Design the housing round one light-up eye of a toy robot; it frames the eye's window and closes for good against the eye's ABS back. Measured forward from the eye's rear face, that back is a plate 1.4 mm thick and 31.4 mm square with 10 mm corners, and carries a locating rim 28.4 mm square up to 2.9 mm. The window is 28.0 mm square with 8.3 mm corners, its front face lies at 17.6 mm, and posts behind it push it forward through a 27.4 mm square circuit board. The lit field is 15 x 10 mm in the middle. A beam of the head stands 16.3 mm from the eye's centre on its outer side. Children will knock it and must not get it open. Yearly need: 100,000.

This is a cup, open at the back, that traps window and board when the back goes on. I mould it in ABS so that it can be ultrasonically welded to the ABS back, with no screws for a child to undo.

Once welded, it runs from 1.4 to 19 mm and is 31.4 mm square at the joint, flush with the back and 0.6 mm clear of the beam. The walls are 1.4 mm. The inside is 28.6 mm square at the mouth, which leaves 0.08 mm a side round the locating rim, so the halves line up for welding. A flat rim would have nothing to start the melt, and the weld couldn't be trusted to hold. So the cup's rim carries an energy director: a pointed ridge 0.3 mm high and 0.6 mm wide at its foot, all round the middle of the 1.4 mm wall. It is drawn as moulded, down to 1.1 mm, and melts away as the cup closes on the back. Draft narrows it to 28.2 mm at the front, where the window has 0.1 mm a side.

The front opening is 25.4 mm square. It clears the lit field and leaves a ledge that overlaps the window by 1.3 mm all round, so the window can't be pushed out. A 0.5 mm chamfer takes the sharpness off the front edge. The cup draws straight off its core, without slides.

The part in build123d (millimetres):

```python
"""Eye shell."""

from functools import cache
from build123d import *

DRAFT = 0.7
EYE, EYE_R, EYE_DEEP, EYE_WALL, BEZEL = 31.4, 10, 19, 1.4, 3
DIRECTOR_HIGH, DIRECTOR_WIDE, DIRECTOR_TIP = 0.3, 0.6, 0.04      # the weld's energy director: its height, and its width at foot and tip


def drafted(sketch, start, end, inward=1):
    """A sketch drawn along z from start to end; it narrows by the draft, or widens if inward is -1."""
    with BuildPart() as part:
        extrude(sketch, amount=abs(end - start), taper=inward * DRAFT)
    return Pos(0, 0, start) * (part.part if end > start else part.part.mirror(Plane.XY))


@cache
def eye_outline(less=0):
    with BuildSketch() as sketch:
        RectangleRounded(EYE - 2 * less, EYE - 2 * less, EYE_R - less)
    return sketch.sketch


def eye_room():
    return drafted(eye_outline(EYE_WALL), EYE_WALL, EYE_DEEP - EYE_WALL)


def energy_director():
    """The ridge under the middle of the wall, as moulded; it melts away in the weld."""
    with BuildPart() as part:
        for side, mode in ((-1, Mode.ADD), (1, Mode.SUBTRACT)):
            tip = eye_outline((EYE_WALL + side * DIRECTOR_TIP) / 2)
            foot = eye_outline((EYE_WALL + side * DIRECTOR_WIDE) / 2)
            loft([Pos(0, 0, EYE_WALL - DIRECTOR_HIGH) * tip, Pos(0, 0, EYE_WALL) * foot], ruled=True, mode=mode)
    return part.part


with BuildPart() as part:
    add(drafted(eye_outline(), EYE_WALL, EYE_DEEP))
    chamfer(faces().sort_by(Axis.Z)[-1].edges(), 0.5)
    add(eye_room(), mode=Mode.SUBTRACT)
    extrude(eye_outline(BEZEL), amount=EYE_DEEP, mode=Mode.SUBTRACT)
    add(energy_director())

result = part.part
```
